The drive wheels of an indoor passenger pod need a smooth cover over their spokes, screws and axle nut, which comes off by hand for service; distances are outward from the wheel's middle plane. The wheel's metal rim has an outer flange of 215 mm diameter whose face is at 24 mm, and inside it a bead of 189 mm bore from 17 to 21 mm, behind which the bore opens to 195 mm; the axle ends at 21 mm, and the tyre bulges to 31 mm. The cover turns with the wheel, may stand out to 45 mm, brushes against door frames, and is needed 40 times a year.

The rim's bead is the only thing to hold on to without tools, so the cover snaps behind it. Five short barbs on a thin ring reach 0.7 mm past the bead's edge. Their holding faces slope at 45°, so a firm pull lets them go again.

The disc's edge gives fingers nothing to pull on: it tapers outward, and the 0.5 mm between it and the tyre's bulge lets no fingertip in. So the face has a closed finger pocket in line with one barb, 40 mm wide, 25 mm long toward the middle and 18 mm deep. Its outer lip lies 15 mm inside the barbs' ring and is undercut by 8 mm, so that two fingers can hook behind the face.

A second ring, 203 to 207 mm across, rests on the rim's flange at 24 mm. It sets the depth, and the barbs only have to keep the cover from falling off.

The face is 2.5 mm thick and 248 mm across, wide enough to hide the whole rim. It stands at 36 mm, 5 mm beyond the tyre and well inside the limit, and its edge is rounded to slide along a door frame. The rim of the disc clears the tyre by 0.5 mm.

Barbs, two rings and an undercut pocket on one thin plate would need a costly mould. PA12 powder prints them in one piece, and it is tough enough for clips.

CAD program (CadQuery, mm):

```python
"""Wheel disc. Five barbs on a thin ring snap behind the rim's bead, and let go over 45 degree ramps."""

import cadquery as cq

TYRE_W = 62
DISC_D = 248
RIM_D = 203  # ISO 5775 bead seat of a 62-203 tyre


def turned(profile, angle=360):
    """Feature: a profile of (radius, z) revolved about Z."""
    return cq.Workplane("XZ").polyline(profile).close().revolve(angle, (0, 0, 0), (0, 1, 0))


def pocket(end, wall, start, top):
    """The finger pocket's plan out to the radius end, grown by wall, from start up to top."""
    length = end - (lip - 25)
    return (
        cq.Workplane("XY", origin=(lip - 25 + length / 2, 0, start))
        .rect(length + 2 * wall, 40 + 2 * wall)
        .extrude(top - start)
        .edges("|Z")
        .fillet(8 + wall)
        .rotate((0, 0, 0), (0, 0, 1), 4)
    )


r, w, clip = DISC_D / 2, TYRE_W / 2, RIM_D / 2 - 7.2
lip = clip - 17  # the finger pocket's outer lip, 15 inside the barbs' ring
barb = turned([(clip - 1, w - 18), (clip - 0.6, w - 18), (clip + 0.9, w - 15.2), (clip + 0.9, w - 14.8), (clip - 0.2, w - 13.7), (clip - 1, w - 13.7)], 8)

part = turned([(0, w + 5), (r - 2, w + 5), (r, w + 0.5), (r - 3, w + 0.5), (r - 3, w + 2.5), (RIM_D / 2 + 2, w + 2.5), (RIM_D / 2 + 2, w - 7), (RIM_D / 2, w - 7), (RIM_D / 2, w + 2.5),
               (clip, w + 2.5), (clip, w - 16.5), (clip - 0.7, w - 18), (clip - 2, w - 18), (clip - 2, w + 2.5), (0, w + 2.5)])
part = part.edges("%CIRCLE").edges(">Z").fillet(3)
part = part.edges("%CIRCLE").filter(lambda e: abs(e.radius() - (clip - 2)) < 0.01 and e.Center().z > w).fillet(2)

for i in range(5):
    part = part.union(barb.rotate((0, 0, 0), (0, 0, 1), i * 72))

# The pocket's walls and floor, its room and its mouth, in line with the middle of the first barb
part = part.union(pocket(lip + 8, 2.5, w - 15.5, w + 3))
part = part.cut(pocket(lip + 8, 0, w - 13, w + 2.5))  # two fingers hook behind the face
part = part.cut(pocket(lip, 0, w + 2.5, w + 6))

result = part
```
